Needed: 200,000 springs a year to drive a wind-up toy that climbs fridge doors. The spring sits round the winding shaft in a chamber of 9.7 mm radius and 4.3 mm height; on the shaft is a hub of 3.4 mm radius with a hooked lip of 0.75 mm nose radius, and in the chamber's wall, 10.6 mm from the axis, stands a 1.7 mm post with a 1 mm gap beside it. It must turn the hub for at least four turns and still give 16 mN m after the first two, bear 50 mN m from a child who winds on at the end, and let go of the lip unharmed if the hub is turned backwards.

Four turns in so flat a chamber call for a spiral of thin strip. Hard stainless 301, 4 mm wide and 0.2 mm thick, is hooked and coiled from the outer end inward. About 583 mm of it fills 45% of the ring between hub and wall, close to the half that gives the most turns. It makes 12.75 turns let down and 17.5 wound solid, so it gives nearly five. Once it is solid, further winding cannot bend the coils any more.

Past the inner 85 mm, the coils are formed to reach a strain of 0.0062 when solid, below the 0.007 from which the strip springs back. That gives 31 mN m, and about 19 after two turns.

The outer end is a full half-circle hook of 1 mm radius, which swivels on the post. The inner hook turns only 110 degrees, so it holds the lip in winding but can lift off backwards. The last quarter turn is formed tighter than the hub, to grip it.

The model, in build123d:

```python
"""Mainspring."""

from math import cos, pi, radians, sin, sqrt
from build123d import *

SIDES = (1, -1)
CHAMBER_R = 9.7
SPRING_W, SPRING_T, HALF_TURNS, PACKED_HALF_TURNS, PACK_R = 4, 0.2, 25, 15, 7.75
SPRING_STRAIN = 0.0062  # when wound solid; the strip springs back from 0.007
SPRING_EASED_L = 85  # the inner end is formed tighter, down to half that strain, since the next turns ride over its hook
OUTER_HOOK, OUTER_HOOK_R, OUTER_LEG = 180, 1, 0.5
INNER_HOOK, INNER_HOOK_R, INNER_LEG, INNER_WRAP, INNER_GRIP = 110, 0.9, 0.1, 90, 10
ARBOR_R = 3.4


def polar(r, angle, centre=(0, 0)):
    return centre[0] + r * cos(radians(angle)), centre[1] + r * sin(radians(angle))


SPRING_R = CHAMBER_R - 0.6 * SPRING_T
SPRING_INNER_R = ARBOR_R + 0.6 * SPRING_T
HOOK_POST_AT = (SPRING_R + OUTER_HOOK_R, 0)


def spring_coils():
    """The let-down spring's half turns from the wall inward, as (angle, radius, degrees that it opens when taken out, or closes if negative).

    Every coil past the eased end, the outermost too, is formed so that it reaches SPRING_STRAIN when it is wound solid on the hub.
    Let down, the inner coils stand free and the outer ones lie packed against the wall.
    """
    strain = lambda length: SPRING_STRAIN * min(1, (1 + length / SPRING_EASED_L) / 2)
    free = lambda length: 1 / (1 / sqrt(SPRING_INNER_R**2 + length * SPRING_T / pi) - 2 * strain(length) / SPRING_T)
    length, inner, coils = 0, SPRING_INNER_R, []
    for k in reversed(range(HALF_TURNS)):
        packed = k < PACKED_HALF_TURNS
        outer = SPRING_R - (SPRING_R - PACK_R) * k / (PACKED_HALF_TURNS - 1) if packed else free(length + pi * inner)
        r = (inner + outer) / 2
        coils.insert(0, (180, r, round(180 * (1 - r / free(length + pi * r / 2))) if packed else 0))
        length, inner = length + pi * r, outer
    return coils


SPRING_PATH = [(OUTER_LEG,), (-OUTER_HOOK, OUTER_HOOK_R, 0), *spring_coils(),
               (INNER_WRAP, SPRING_INNER_R, -INNER_GRIP), (INNER_HOOK, INNER_HOOK_R, 0), (INNER_LEG,)]
SPRING_HEADING = 270 - OUTER_HOOK
SPRING_START = polar(-OUTER_LEG, SPRING_HEADING, polar(OUTER_HOOK_R, 180 - OUTER_HOOK, HOOK_POST_AT))


def spring_stations():
    """(point, heading) at the start, the middle and the end of each stretch of the spring's centre line."""
    at, heading, out = SPRING_START, SPRING_HEADING, []
    for step in SPRING_PATH:
        if len(step) == 1:
            row = [(polar(step[0] * f, heading, at), heading) for f in (0, 0.5, 1)]
        else:
            angle, r = step[0], step[1] if step[0] > 0 else -step[1]
            centre = polar(r, heading - 90, at)
            row = [(polar(r, heading + 90 - angle * f, centre), heading - angle * f) for f in (0, 0.5, 1)]
        out.append(row)
        at, heading = row[-1]
    return out


rows = spring_stations()
edge = lambda station, side: polar(side * SPRING_T / 2, station[1] + 90, station[0])
with BuildPart() as spring:
    with BuildSketch():
        with BuildLine():
            for row, step in zip(rows, SPRING_PATH):
                for side in SIDES:
                    points = [edge(station, side) for station in row]
                    ThreePointArc(*points) if len(step) > 1 else Line(points[0], points[2])
            for end in (rows[0][0], rows[-1][-1]):
                Line(edge(end, 1), edge(end, -1))
        make_face()
    extrude(amount=SPRING_W, dir=(0, 0, 1))

result = spring.part
```
